A small sprung lever in a switch drive swings 13° on this pivot. Heights are from the front face of the chassis.

- Chassis: 1.9 mm steel sheet with a 5.3 mm hole on the pivot axis, open from behind.
- Lever: two cheeks with 8 mm holes, 11.3 mm over both. Its rear face must run 10.9 mm above the chassis. It must swing freely and can't come off.
- Load: allow the full spring force of 206 N, sideways, at the lever's mid-width.
- Room: a chassis wall stands 9.6 mm from the axis, and a motor casing lies 30 mm above the chassis. Whatever holds the part must also fit below the casing.
- Life: 2,000 switch changes, greased, in air up to 40 °C.
- Quantity: 1,500 a year.

I make the pivot a stepped tube, clamped to the chassis by one M5 screw through its 5.3 mm bore. The screw then grips the post and not the lever.

The foot is 12 mm in diameter and 10.9 mm long, which sets the lever's height. It leaves a 2 mm ledge round the lever's 8 mm hole and clears the chassis wall by 3.6 mm.

The journal is 7.9 mm, for 0.1 mm of play, and 11.7 mm long, so the lever keeps 0.4 mm of end float when the screw is tight. A 10 mm washer under the screw head overlaps the lever's hole by 1 mm all round and keeps it on. Post, washer and head together reach 28.6 mm, below the motor.

Stress is low: 206 N acting 5.65 mm above the ledge gives 206 x 5.65 / 38.6 = 30 MPa in the journal. Free-cutting steel is therefore enough. It turns quickly, and zinc protects it.

The model, in CadQuery:

```python
"""Lever post, drawn upside down: z = 0 is the journal's free end, and the foot's face at z = 22.6 sits on the chassis."""

import cadquery as cq

THICK = 1.9
HEAVY = 6.35
CHASSIS_Z = 17
SPACER = 6
CAM_Z = CHASSIS_Z + 1
SNAP_Z = CAM_Z + HEAVY + SPACER
ROLLER = (13, 5.2, 7)
PIVOT_D = 8
LEVER_Z = SNAP_Z + HEAVY / 2
LEVER_HALF = ROLLER[2] / 2 + 0.25 + THICK
POST_D, POST_JOURNAL, POST_BORE, POST_SHOULDER = 12, PIVOT_D - 0.1, 5.3, 2 * LEVER_HALF + 0.4
POST_LENGTH = POST_SHOULDER + LEVER_Z - LEVER_HALF - CHASSIS_Z

post = (
    cq.Workplane("XY")
    .circle(POST_JOURNAL / 2)
    .extrude(POST_SHOULDER)
    .faces(">Z")
    .workplane()
    .circle(POST_D / 2)
    .extrude(POST_LENGTH - POST_SHOULDER)
    .faces(">Z")
    .workplane()
    .hole(POST_BORE)
)

result = post
```
